- Threaded spindle that raises and lowers a corner of a laboratory balance and must hold its height without power.
- Heights are above the bench at the nominal setting.
- Base: M8 × 1 thread in aluminium, from 10 to 20 mm. The spindle is screwed in from below, foot already fitted.
- Foot: plastic, with a blind bore of 7.94 mm from 3 to 7 mm, pressed on. It must not turn under 52 N mm.
- Travel: front 2.5 mm up and 3.5 mm down; rear 3 mm up.
- Gear, front only: fitted from above, 24 to 32 mm, bore 6.1 mm with a flat 2.35 mm from the axis. It is kept on by a 0.7 mm retaining clip for a 4 mm groove.
- A dog under the gear must meet a fixed pin at the lowest setting, where only 0.5 mm is left between gear and base. Dog and pin overlap by 0.75 mm in height there.
- A dog on the front foot must likewise meet a pin under the base at the highest setting, with 0.5 mm left between foot and base and the same overlap.
- Load: 30 N while turning, 109 N at rest when someone leans on the pan.
- Spills and 70% ethanol. Four per balance, 16,000 a year.

Every step above the thread has to pass up through the base's M8 × 1 hole, about 6.9 mm at its core. The gear seat is therefore 5.94 mm in diameter, and the gear goes on afterwards from above, held by a clip in a 4 mm groove.

The spindle is turned from 303 stainless, which cuts freely and stands spills and ethanol once passivated. The fine thread has a lead angle of atan(1 / (π × 7.35)) = 2.5°, so friction holds the height. With a rear foot 3 mm up, 7 mm of thread is still engaged.

The lower end is knurled over 4 mm to grip the foot. Between knurl and thread a 6.4 mm neck lets the threading tool run out; 109 N on its 32 mm² is only 3.4 MPa.

A milled flat, 2.25 mm from the axis, takes the gear's torque. It is timed to the thread, because it sets where the gear's dog stops. One turn before its stop the dog reaches the pin with only 1 − 0.75 = 0.25 mm to spare. The dog is 2 mm wide and the pin 3 mm, 8 mm from the axis, so the dog takes 2 × asin(2.5 / 8) = 36° to cross and sinks 0.1 mm meanwhile, which leaves 0.15 mm. A flat that is 0.15 of a turn late, or 54°, would therefore let it land on the pin's top and jam. The front foot is pressed on timed to the thread as well, for its own dog has the same 0.15 mm.

The model, in OpenSCAD:

```openscad
// Foot spindle. Knurled end, relief, thread M8 x 1, gear seat with flat, clip groove. Flat and foot are timed to the thread.

$fn = 96;

BASE_Z = 10;
BOSS_Z = 20;
FOOT_TOP = 7;
FOOT_OUT = 3.5;
SPINDLE_D = 8;
SPINDLE_Z = 3;
SPINDLE_TOP = 34.5;
GEAR_W = 8;
GEAR_BORE = 6;
GEAR_FLAT = 2.3;
GEAR_Z = BOSS_Z + FOOT_OUT + 0.5;

CLIP_Z = GEAR_Z + GEAR_W + 0.2;

r = SPINDLE_D / 2;
seat = GEAR_BORE / 2 - 0.03;

// A solid of revolution about z from (radius, z) points.
module turned(profile) {
    rotate_extrude()
        polygon(profile);
}

module blank() {
    turned([
        [0, SPINDLE_Z],
        [r - 0.5, SPINDLE_Z],
        [r, SPINDLE_Z + 0.5],
        [r, FOOT_TOP],
        [r - 0.8, FOOT_TOP],
        [r - 0.8, BASE_Z],
        [r, BASE_Z],
        [r, GEAR_Z - 0.7],
        [r - 0.7, GEAR_Z],
        [seat, GEAR_Z],
        [seat, CLIP_Z],
        [2, CLIP_Z],
        [2, CLIP_Z + 0.8],
        [seat, CLIP_Z + 0.8],
        [seat, SPINDLE_TOP - 0.4],
        [seat - 0.4, SPINDLE_TOP],
        [0, SPINDLE_TOP]
    ]);
}

module spindle() {
    difference() {
        blank();
        translate([GEAR_FLAT - 0.05, -5, GEAR_Z])
            cube([5, 10, 20]);
    }
}

spindle();
```
